- Carries a drone's flight controller and power module above its power board. Datum: board centre, +y forward.
- Support: four M3 hexagon spacers, 24 mm high, at (±27, ±27).
- Flight controller: 56 x 42 mm, 60 g, centred on the datum, on a soft pad.
- Power module: 50 x 24 mm, 35 g, taped down at (0, -47).
- Below lies a bolt-down fuse, with M6 screws at (12, 60) and (12, 30) and heads 10.5 mm wide. It must be changed with the shelf in place.
- The bay is closed against water; rotor vibration is about 60 Hz.
- Sixty are needed a year.

Two light boxes side by side need a flat tray and little more. I cut it from 1.5 mm 5052 sheet by laser, tumble the edges and anodise it. No fold is needed for 95 g on four posts.

The plate is 72 x 98 mm with 8 mm corners, and its centre lies 13 mm behind the datum. That takes it to y = -62, just past the module, and to y = 36 in front of the controller.

The front edge would cover the fuse's rear screw, so I cut a 14 mm wide notch whose round end is centred on that screw. The 10.5 mm head passes with 1.75 mm all round. The notch stops at y = 23, 2 mm short of the controller, and leaves 6.6 mm of metal beside the nearest 3.4 mm spacer hole.

The part in CadQuery (millimetres):

```python
"""Avionics shelf."""

import cadquery as cq

CLEAR = {3: 3.4, 4: 4.5, 5: 5.5, 6: 6.6, 8: 9}
BOARD_HOLE_XY = 27
SHELF_T = 1.5
SHELF_SIZE = (72, 98)
SHELF_Y = -13
TERMINAL_X = 12
TERMINAL_Y = 60
FUSE_PITCH = 30
CORNERS = ((1, 1), (-1, 1), (-1, -1), (1, -1))
BOARD_HOLES = [(a * BOARD_HOLE_XY, b * BOARD_HOLE_XY) for a, b in CORNERS]

shelf = (
    cq.Workplane("XY")
    .center(0, SHELF_Y)
    .rect(*SHELF_SIZE)
    .extrude(SHELF_T)
    .edges("|Z")
    .fillet(8)
    .faces(">Z")
    .workplane(origin=(0, 0, 0))
    .pushPoints(BOARD_HOLES)
    .hole(CLEAR[3])
)

# the main fuse is changed through this notch
notch = (
    cq.Workplane("XY")
    .center(TERMINAL_X, TERMINAL_Y - FUSE_PITCH / 2)
    .slot2D(FUSE_PITCH + 14, 14, 90)
    .extrude(SHELF_T)
)

result = shelf.cut(notch)
```
